The wrist of a prosthetic hand is turned by the wearer's other hand and stays put by friction. A spring that turns with the shaft presses towards a fixed aluminium shoulder; a ring is needed between them.

Requirements, from the wrist's axis:
- Shaft: 29.94 mm, turning 90° each way.
- Shoulder: flat, from 32 mm to 37.6 mm diameter, at the bottom of a 37.6 mm bore.
- Wave spring: 30.4 mm inside, 34.8 mm outside, 250 N.
- Behind it a nut's rim, 35.2 to 37 mm in diameter with a 0.2 mm chamfer on its outer edge, will be set 0.1 mm clear of the finished ring. It lands there when a 300 N pull on the hand beats the spring.
- The ring may take up to 2 mm of the stack's height.
- Steady drag, no galling, occasional damp.
- Yearly need: 600.

The ring must slide under 250 N without scoring aluminium, and pass on a 300 N pull. Phosphor bronze runs well against the steel spring, but not against a bare aluminium shoulder: hard-rolled bronze scores the softer metal, and in the damp the aluminium corrodes beside it. On a bare shoulder the ring misses the need for no galling. So the designer of the part that carries the shoulder is asked to have it hard anodised, at least 0.025 mm thick, with threads and press fits masked. The shoulder is greased when the ring goes in. The bronze then slides on the hard coat, and coat and grease part the two metals in the damp. About half the coat stands proud, 0.013 mm, too little to change the ring's sizes. A flat ring is laser cut from sheet, with no tool to pay for.

The bore is 30.3 mm, 0.18 mm clear of the shaft all round. The outside is 37 mm, 0.3 mm clear of the bore, so the shaft centres the ring before its edge can rub. At 37 mm it also lies under the whole of the nut's rim.

The spring's inner edge reaches inside the 32 mm shoulder, where the ring is unsupported. A thickness of 1.5 mm bridges that narrow overhang and spreads the pressure of the spring's crests. Under the rim the pull is only compression: 300 N on about 80 mm² is less than 4 MPa.

The model, in CadQuery:

```python
"""Thrust washer of phosphor bronze, for a hard anodised and greased shoulder."""

import cadquery as cq

JOURNAL = 30
RETAINER_D = 37
WASHER_T = 1.5

result = (
    cq.Workplane("XY")
    .circle(RETAINER_D / 2)
    .circle((JOURNAL + 0.3) / 2)
    .extrude(WASHER_T)
)
```
